This part keeps a wheel bearing from walking out of its bracket on a small indoor robot. The bearing is a 608, 22 mm outside, and lies just below the bracket's flat outer face. An 11 mm spacer turns with the axle and passes out through the middle.

Measured from the axle's centre, the face is 48 mm wide and runs from 19 mm below to 15 mm above. It has two M3 threaded holes, 17 mm to either side and 7 mm below. The wheel's hub turns 11 mm outside the face. If someone shoves the loaded 14.5 kg robot sideways on a grippy floor, one bearing may push outward with 45 N. Each robot has two, so 20 a year.

A flat plate over the bearing's edge is enough, laser-cut from 1.9 mm 5052 aluminium. It is 46 × 28 mm, which stays inside the bracket's face all round.

The central hole is 19.6 mm. That covers the outer ring by 1.2 mm all round, keeps off the inner ring and leaves 4.3 mm around the turning spacer. Two 3.4 mm holes take M3 screws.

Both screws lie 7 mm below the centre, so the thrust tries to bend the plate along their line: 45 N × 7 mm is 0.32 N m. Beside the holes 25.5 mm of width is left there, about 15 mm³, which gives 21 MPa. The plate also bends between the screws, and is weakest across the central hole, where 4.2 mm is left above and 4.2 mm below, about 5 mm³. Half the thrust, 22.5 N, acts there on a lever of about 10.4 mm, from the middle of the half ring's push to the screw: 0.23 N m, or 46 MPa. This alloy yields at about 190. With button heads under 2 mm high, the whole stack stays well clear of the hub.

CAD program (build123d, mm):

```python
"""Bearing keeper. The origin is on the axle, in the face that lies on the bracket; y points down and z outward."""

from build123d import *

T_THIN = 1.9
M3_CLEAR = 3.4
LIP_D = 19.6
KEEPER_SCREWS = [(-17, -7), (17, -7)]
KEEPER_SIZE = (46, 28)


def rounds(points, diameter):
    """Round holes in the sketch that is being drawn."""
    with Locations(*points):
        Circle(diameter / 2, mode=Mode.SUBTRACT)


with BuildPart() as piece:
    with BuildSketch():
        RectangleRounded(*KEEPER_SIZE, 4)
        rounds([(0, 0)], LIP_D)
        rounds([(x, -z) for x, z in KEEPER_SCREWS], M3_CLEAR)
    extrude(amount=T_THIN)

result = piece.part
```
